We need 80 spacers a year, four to a machine, to go between the ball carriages of a linear axis and the saddle they carry.

Each stands on one size-20 carriage, whose steel top is 50.5 mm along the rail and 44 mm across. It has four M5 threads, 36 mm apart along and 32 mm across. The saddle's underside lies 28 mm above that face and has through holes in the same pattern, with the screws dropping in from above.

The worst load is a buffer stop: 1.4 kN on a mass centre taken as 300 mm above the buffer, with carriages 140 mm apart, comes to about 1.5 kN up or down on each spacer. Add 0.1 kN of weight. All four must hold the saddle level.

The load is small for a solid block, so level faces and low moving mass decide this part. I mill it from 6061-T6, 28 mm high, with the carriage's own 50.5 x 44 mm outline and 5 mm corner radii.

A 34 mm bore through the middle removes about 70 g. It leaves 5 mm of wall at the long sides and 4.3 mm to the screw holes. The remaining section is about 1,200 mm², so 1.6 kN gives roughly 1.3 MPa.

Four 5.5 mm holes let long M5 screws pass from the saddle into the carriage and clamp all three together. The riser needs no threads of its own. It is symmetrical, so it can't be fitted the wrong way up.

The part in CadQuery (millimetres):

```python
"""Saddle riser."""

import cadquery as cq

CLEARANCE = {3: 3.4, 4: 4.5, 5: 5.5, 6: 6.6, 8: 9}
GUIDE_20 = {"top": 30, "block_w": 44, "steel_l": 50.5, "along": 36, "across": 32, "thread": 5}
RAIL_SEAT = 12
SADDLE_Z = 70
RISER_H = SADDLE_Z - RAIL_SEAT - GUIDE_20["top"]

result = (
    cq.Workplane("XY")
    .box(GUIDE_20["steel_l"], GUIDE_20["block_w"], RISER_H, centered=(True, True, False))
    .edges("|Z")
    .fillet(5)
    .faces(">Z")
    .workplane(origin=(0, 0, RISER_H))
    .hole(34)
    .faces(">Z")
    .workplane(origin=(0, 0, RISER_H))
    .rarray(GUIDE_20["along"], GUIDE_20["across"], 2, 2)
    .hole(CLEARANCE[GUIDE_20["thread"]])
)
```
